Design one blade of a two-bladed folding propeller, 381 mm in diameter, that turns anticlockwise seen from above. Its pivot is a fixed post of 4.94 mm diameter, 24.5 mm from the rotor's axis, between washers that leave 6 mm of height; the lower one rests on a wave spring, which yields up to 0.25 mm. The hub above and below it is 11 mm wide at the pivot. Each blade should lift 10 N at 7,000 rpm, outdoors, and swing back when it hits a twig. The aircraft's canopy passes under up to 21 mm of the disc's edge, so the tip must not droop. Blades are sold singly as spares and must match each other closely in weight. The kits take 3,000 a year.

Twist, camber and taper in thousands of matching pieces mean moulding; glass-filled nylon gives the stiffness.

The chord is 35 mm at radius 53, set at about 16 degrees, and falls to 14 mm and 6 degrees at the tip, where the air meets the blade faster and flatter. Camber is about 4% of the chord. The tip rises slightly, away from the canopy.

The root decides strength. I estimate 11.5 g with its centre of mass at 83 mm, which pulls 0.0115 x 0.083 x 733² = 513 N. A root 12 mm wide and 6 thick leaves 40 mm² beside the 5.15 mm eye, or 13 MPa. It runs on 10.5 mm past the eye's centre, so the eye cannot tear out at the end. The root hangs 1 mm below the aerofoil, so that pull and lift together bear near the eye's middle. Outboard of the eye, a pocket 2 mm deep in the underside evens the walls to 4 mm.

The part in CadQuery (millimetres):

```python
"""Upper blade."""

import cadquery as cq

BLEND = 1  # inside corners of mouldings
PROP_D = 381
PIVOT_AT = 24.5
BLADE_EYE = 5.15
ROOT_WIDE, ROOT_END, ROOT_EDGE = 12, 46, 0.6
ROOT_THICK, ROOT_DROP = 6, 1  # the root hangs this far under the aerofoil, so that pull and thrust together bear near the middle of its eye
ROOT_TAIL = 10.5  # from the eye's centre to the root's inner end
ROOT_CORE_AT, ROOT_CORE, ROOT_CORE_DEEP, ROOT_CORE_DRAFT = 12, (12, 4), 2, 10  # a pocket in the underside keeps the root's walls even
BLADE_ROWS = [(29, 4, 0, -4, 0, 2.4), (34, 5.8, 0.3, -6, -1, 2.8), (39, 8.6, 0.9, -9, -2.8, 3), (45, 13.8, 1.6, -15.4, -6, 3.1), (53, 13.6, 1.6, -20.4, -8.4, 3.1),
              (62, 12.8, 1.5, -19.6, -7.7, 3), (120, 9, 1.5, -13, -2.9, 2.3), (PROP_D / 2, 6.5, 1.9, -7.5, 0.4, 1.4)]  # the tip rises 1.2, away from the canopy
BLADE_KNEE = 62  # the flared root ends, the long taper begins
BLADE_SPANS = [[a + (b - a) * k / n for k in range(n + 1)] for a, b, n in ((BLADE_ROWS[0][0], BLADE_KNEE, 10), (BLADE_KNEE, PROP_D / 2, 5))]
AEROFOIL = [(0, 0), (0.05, 0.5), (0.15, 0.85), (0.3, 1), (0.55, 0.82), (0.8, 0.42), (1, 0)]  # share of the chord, share of the thickness
BLADE_LAND, BLADE_BACK, BLADE_ARCH = 0.8, 0.75, 0.03  # edge thickness; share of the thickness above the arch; its rise as a share of the chord


def fair(rows, x):
    """The row at x, on smooth curves through the rows that never overshoot them."""
    k = min(max(sum(row[0] <= x for row in rows) - 1, 0), len(rows) - 2)
    step = rows[k + 1][0] - rows[k][0]
    t = (x - rows[k][0]) / step
    values = []
    for column in range(1, len(rows[0])):
        rates = [(b[column] - a[column]) / (b[0] - a[0]) for a, b in zip(rows, rows[1:])]
        slopes = [rates[0], *(2 * p * q / (p + q) if p * q > 0 else 0 for p, q in zip(rates, rates[1:])), rates[-1]]
        values.append((1 + 2 * t) * (1 - t) ** 2 * rows[k][column] + t * t * (3 - 2 * t) * rows[k + 1][column]
                      + step * t * (1 - t) * ((1 - t) * slopes[k] - t * slopes[k + 1]))
    return values


def blade_chord(radius, hand):
    """Leading edge, trailing edge and thickness; the pivot is the origin. Hand 1 turns anticlockwise."""
    lead_y, lead_z, trail_y, trail_z, thick = fair(BLADE_ROWS, radius)
    return cq.Vector(radius - PIVOT_AT, hand * lead_y, lead_z + ROOT_DROP), cq.Vector(radius - PIVOT_AT, hand * trail_y, trail_z + ROOT_DROP), thick


def blade_arch(radius, hand):
    """The cambered line from the leading to the trailing edge."""
    lead, trail, _ = blade_chord(radius, hand)
    rise = BLADE_ARCH * (trail - lead).Length
    return [lead + (trail - lead) * along + cq.Vector(0, 0, 4 * rise * along * (1 - along)) for along, _ in AEROFOIL]


def blade_section(radius, hand):
    thick = blade_chord(radius, hand)[2]
    back, face = ([point + cq.Vector(0, 0, way * (BLADE_LAND / 2 + share * (thick - BLADE_LAND) * full)) for point, (_, full) in zip(blade_arch(radius, hand), AEROFOIL)]
                  for way, share in ((1, BLADE_BACK), (-1, 1 - BLADE_BACK)))
    steps = [along for along, _ in AEROFOIL]
    return cq.Wire.assembleEdges([
        cq.Edge.makeSpline(back, parameters=steps),
        cq.Edge.makeLine(back[-1], face[-1]),
        cq.Edge.makeSpline(face, parameters=steps),
        cq.Edge.makeLine(face[0], back[0]),
    ])


hand = 1

piece = (
    cq.Workplane("XY")
    .center((ROOT_END - PIVOT_AT - ROOT_TAIL) / 2, 0)
    .slot2D(ROOT_END - PIVOT_AT + ROOT_TAIL, ROOT_WIDE)
    .extrude(ROOT_THICK / 2, both=True)
    .faces("|Z")
    .edges()
    .chamfer(ROOT_EDGE)
)
for span in BLADE_SPANS:
    piece = piece.union(cq.Workplane(obj=cq.Solid.makeLoft([blade_section(radius, hand) for radius in span])))

core = (
    cq.Workplane("XY", origin=(ROOT_CORE_AT, 0, -ROOT_THICK / 2))
    .slot2D(*ROOT_CORE)
    .extrude(ROOT_CORE_DEEP, taper=ROOT_CORE_DRAFT)
    .faces(">Z")
    .edges()
    .fillet(BLEND)
)
eye = cq.Workplane("XY").circle(BLADE_EYE / 2).extrude(ROOT_THICK, both=True)

result = piece.cut(core).cut(eye)
```
